The hand of a cord-driven prosthesis turns on this part. Datum: wrist axis and the rear face of the hub's flange; angles from the direction out of the palm, positive towards the little finger.

Behind the datum: a 1.5 mm index plate, fixed by two 3 mm dowels at 13.5 mm radius, ±65°, of which the one at +65° reaches back to −6.1 mm and stops the wrist's turn; a 12 mm acetal bush; a washer ending at −27 mm, kept by a DIN 6799 size 9 clip. Space ends at −31 mm. Three M3 cap screws, heads 5.5 mm, go in through the hub at 13.5 mm radius, 0°, 120° and 240°.

In front: the palm's 38.2 mm seat, with its shoulder at +8 mm and two 3.8 mm keys at 90° and 270° reaching in to 16.5 mm radius. M2.5 screws enter radially at +4 mm, at 24°, −36° and 180°. Two 3 mm rods end at +4 mm, 11.5 mm from the axis towards 180° and 7 mm either side.

A 1 mm cord runs along the axis and bends slightly in front; its pull, up to 217 N, presses the hand on. Bending: 0.7 N·m. Sweat. 120 a year.

Most of this part is round about one axis, so it is turned from 6061-T6, and the keyways and holes follow on the mill. Hard anodising gives the spindle a surface to run on acetal.

The flange is 38 mm across and 8 mm thick, which fills the palm's seat and gives the radial M2.5 threads 7.2 mm of depth. The spindle is 11.84 mm, because the bush closes in a little when it is pressed home. It is 30 mm long, with the clip's groove from −27 to −28.3 mm. Hollow, it has about 158 mm³ of section modulus, so 0.7 N·m makes only 4 MPa.

The cord passes through a 5 mm bore, whose front mouth is rounded at 4 mm radius so that the cord does not bend over an edge. Keyways 4 mm wide carry the turning load, so the radial screws need not. Three 6 mm holes let the M3 heads through. The dowels press into 2.97 mm holes; the rods slip into 3.1 mm ones.

The part in CadQuery (millimetres):

```python
"""Wrist hub."""

import math

import cadquery as cq

PRESS = -0.03  # reamed hole that grips a dowel pin
SLIP = 0.1  # drilled hole that a rod slips into
PLAY = 0.2  # the clip's play along the spindle
LEAD = 0.3  # lead-in chamfer
ROD_D = 3
ROD_Y = 7
ROD_Z = -11.5
COLLAR_L = 23
SPIGOT_L = 3
HUB_D, HUB_L, SPINDLE_D, SPINDLE_L, HUB_BORE, HUB_MOUTH_R, HUB_ROD_DEPTH = 38, 8, 12, 30, 5, 4, 5
HUB_SCREW_ANGLES, HUB_SCREW_SEAT, HUB_TAP, HUB_DRILL = (24, -36, 180), 20.6, (2.5, 7.2), (2.05, 8.6)
KEY_W, KEY_R, KEY_ANGLES = 4, 18, (90, 270)
BOLT_R = 13.5
ACCESS_D = 6
STOP_ANGLE = 65
HUB_DOWEL = 3
THRUST_T = 1
SPINDLE_PLAY = 0.16  # half of it is lost when the bush is pressed in
HUB_CLIP = (9, 1.1, 1.3)  # DIN 6799: groove diameter, clip thickness, groove width


def polar(radius, angle):
    return radius * math.cos(math.radians(angle)), radius * math.sin(math.radians(angle))


def turned(profile):
    """A piece turned about Z from (diameter, z) corners."""
    return cq.Workplane("XZ").polyline([(d / 2, z) for d, z in profile]).close().revolve(360, (0, 0, 0), (0, 1, 0))


HUB_SCREWS = [
    cq.Plane(origin=(*polar(HUB_SCREW_SEAT, a), HUB_L / 2), xDir=(0, 0, 1), normal=(*polar(1, a), 0))
    for a in HUB_SCREW_ANGLES
]
COLLAR_BACK = -COLLAR_L - SPIGOT_L
CLIP_Z = COLLAR_BACK - THRUST_T - HUB_CLIP[1] - PLAY
BOLTS = [polar(BOLT_R, 120 * k) for k in range(3)]
HUB_DOWELS = [polar(BOLT_R, side * STOP_ANGLE) for side in (1, -1)]  # the first is longer, and ends the turn
HUB_RODS = [(ROD_Z, y) for y in (-ROD_Y, ROD_Y)]


def hub_blank():
    spindle, groove_top = SPINDLE_D - SPINDLE_PLAY, CLIP_Z + HUB_CLIP[2]
    return turned([(HUB_BORE, -SPINDLE_L), (spindle - 2 * LEAD, -SPINDLE_L), (spindle, LEAD - SPINDLE_L), (spindle, CLIP_Z), (HUB_CLIP[0], CLIP_Z),
                   (HUB_CLIP[0], groove_top), (spindle, groove_top), (spindle, 0), (HUB_D, 0), (HUB_D, HUB_L - 2 * LEAD), (HUB_D - 4 * LEAD, HUB_L),
                   (HUB_BORE, HUB_L)])


hub = (
    hub_blank()
    .faces(">Z")
    .edges(cq.selectors.RadiusNthSelector(0))
    .fillet(HUB_MOUTH_R)
    .faces(">Z")
    .workplane(origin=(0, 0, HUB_L))
    .pushPoints([polar(KEY_R + KEY_W, angle) for angle in KEY_ANGLES])
    .slot2D(3 * KEY_W, KEY_W, 90)
    .cutBlind(-HUB_L)
    .pushPoints(BOLTS)  # the M3 screws and their key go in through these
    .hole(ACCESS_D, HUB_L)
    .pushPoints(HUB_DOWELS)
    .hole(HUB_DOWEL + PRESS, HUB_L)
    .pushPoints(HUB_RODS)
    .hole(ROD_D + SLIP, HUB_ROD_DEPTH)
)
rim = HUB_D / 2 - HUB_SCREW_SEAT
for seat in HUB_SCREWS:
    for d, depth in (HUB_TAP, HUB_DRILL):
        hub = hub.cut(cq.Workplane(seat).circle(d / 2).extrude(rim - depth))

result = hub
```
